Spilt samples and 70% ethanol must not run from a centrifuge bowl into the motor below. The bowl's floor is 2.5 mm thick with a 49 mm hole; heights count from its upper face. Through the hole stands a motor bracket that fills radius 21.2 mm up to height 7.5, with screw heads to 9.9 within radius 15.5. Under the floor its feet carry three more screw heads, 8 mm across and centred on radius 27, with their tops at height -5.5. All of this sways 1.2 mm sideways or down and 1.5 mm up. A 3.17 mm shaft rises to a hub whose foot, radius 10.4, turns at height 16; the rotor's boss round it starts at the same height. Shaft, hub and rotor sway with the motor. The seal must not touch anything that turns, and must go in without tools or glue. We need 20,000 a year.

I make a rubber cap that snaps into the floor and leaves the shaft free. EPDM stands water and ethanol and is soft enough to strip off a core with an undercut.

A groove grips the floor. It is 2.2 mm high on a 2.5 mm floor, and its neck is 0.3 mm larger in radius than the hole, so it seals all round. Below, a tapered lip hooks 1.1 mm under the edge; above, a flange reaches radius 29. The tapered lip hangs 1 mm above the screw heads under the floor. At their full upward sway they dent it by 0.5 mm; they don't turn, and soft rubber gives way.

The side wall is about 1.4 mm thick and stands at least 1.6 mm from the bracket, more than the sideways sway. The roof's underside is about 11.5 mm up, just beyond the reach of the screw heads.

The shaft passes through a mouth of radius 7.5 mm with a raised lip. The lip ends at height 14, 2 mm below the hub's foot, which overhangs it. When the motor sways down, 0.8 mm of this gap is left; when it sways sideways, the foot still overhangs the lip by 0.4 mm. Drips therefore fall outside the mouth, and nothing rubs.

The model, in build123d:

```python
"""Collar. Its groove and flange are squeezed on the bowl's floor, whose upper face is at z = 47. The raised lip stands round the shaft, under the hub."""

from build123d import *

WALL = 2.5
BOWL_Z = 47
UNDER_Z = BOWL_Z - WALL
COLLAR_HOLE_R = 24.5
COLLAR_SQUEEZE = 0.3
LIP_R, LIP_Z = 7.5, 61  # the collar's mouth


def outline(plane, points):
    """A face through points (u, v) or (u, v, corner radius)."""
    with BuildSketch(plane) as sketch:
        with BuildLine():
            Polyline([p[:2] for p in points], close=True)
        make_face()
        for u, v, radius in (p for p in points if len(p) == 3):
            fillet(sketch.vertices().sort_by_distance((u, v, 0))[0], radius)
    return sketch.sketch


def turned(points, mode=Mode.ADD):
    """An outline of (radius, z), revolved about Z."""
    return revolve(outline(Plane.XZ, points), Axis.Z, mode=mode)


r, seat = COLLAR_HOLE_R + COLLAR_SQUEEZE, BOWL_Z - COLLAR_SQUEEZE
with BuildPart() as collar:
    turned([(r, seat), (29, seat), (29, BOWL_Z + 1.2), (26.3, BOWL_Z + 1.5), (24.4, 52, 5), (24.2, 59.7, 4), (LIP_R + 1.7, 60), (LIP_R + 1.3, LIP_Z), (LIP_R, LIP_Z), (LIP_R + 0.1, 58.6), (22.8, 58.3, 2.6),
            (23, UNDER_Z - 2), (r - 0.6, UNDER_Z - 2), (r + 0.8, UNDER_Z), (r, UNDER_Z)])

result = collar.part
```
